Keeps the front bearing of a servo motor from being pushed backward out of its flange. Datum: the bearing's rear face.

- Bearing: 90 across. The face of its outer ring runs from 79 to 90; everything inside that turns or is a seal. The seal lies 0.8 mm below the face.
- Flange boss: its end has a recess 104.2 across and 1.15 deep, whose floor lies 0.15 mm ahead of the datum.
- Screws: four M3 from the front, on a 98 circle at 45°. Their tips end 3 mm behind the datum, and no nut can be reached there.
- The rotor begins 4 mm behind the datum and must turn freely.
- Thrust: 980 N backward.
- Up to 100 °C, dry.
- Yearly need: 6,000.

With no access for nuts, the part has to carry the threads itself. A flat steel ring, blanked and then drilled and tapped in a jig, does that cheaply.

Thickness is the tight size. Three millimetres give the M3 threads six turns, end flush with the screw tips and leave 1 mm to the rotor. The thrust puts 245 N on each screw. Between screws the ring acts as a beam about 77 mm long: 245 × 77 / 12 over 15 mm³ at a hole is about 105 MPa. The step from the bearing's face out to the screws adds up to 70, which together stays below the steel's yield of 235.

The outside of 104 drops into the recess, which centres the ring while the screws find their threads. The bore of 78 covers the whole face of the bearing's outer ring and stays clear of the inner one. It reaches 0.5 mm over the seal, which lies 0.8 below the face and so isn't touched. Because the bearing stands 0.15 proud of the recess, the ring presses on the bearing first. Zinc plating protects it in store.

CAD program (OpenSCAD, mm):

```openscad
// Bearing retainer.

$fn = 192;

RETAINER_D = 104;
RETAINER_BORE = 78;
RETAINER_T = 3;
RETAINER_CIRCLE = 98;

hole = 3;
eps = 0.01;

module annulus(outside, inside) {
    difference() {
        circle(d = outside);
        circle(d = inside);
    }
}

module on_circle(diameter, angles) {
    for (a = angles)
        rotate([0, 0, a])
            translate([diameter / 2, 0, 0])
                children();
}

difference() {
    linear_extrude(height = RETAINER_T)
        annulus(RETAINER_D, RETAINER_BORE);
    on_circle(RETAINER_CIRCLE, [45:90:315])
        translate([0, 0, -eps])
            cylinder(d = hole, h = RETAINER_T + 2 * eps);
}
```
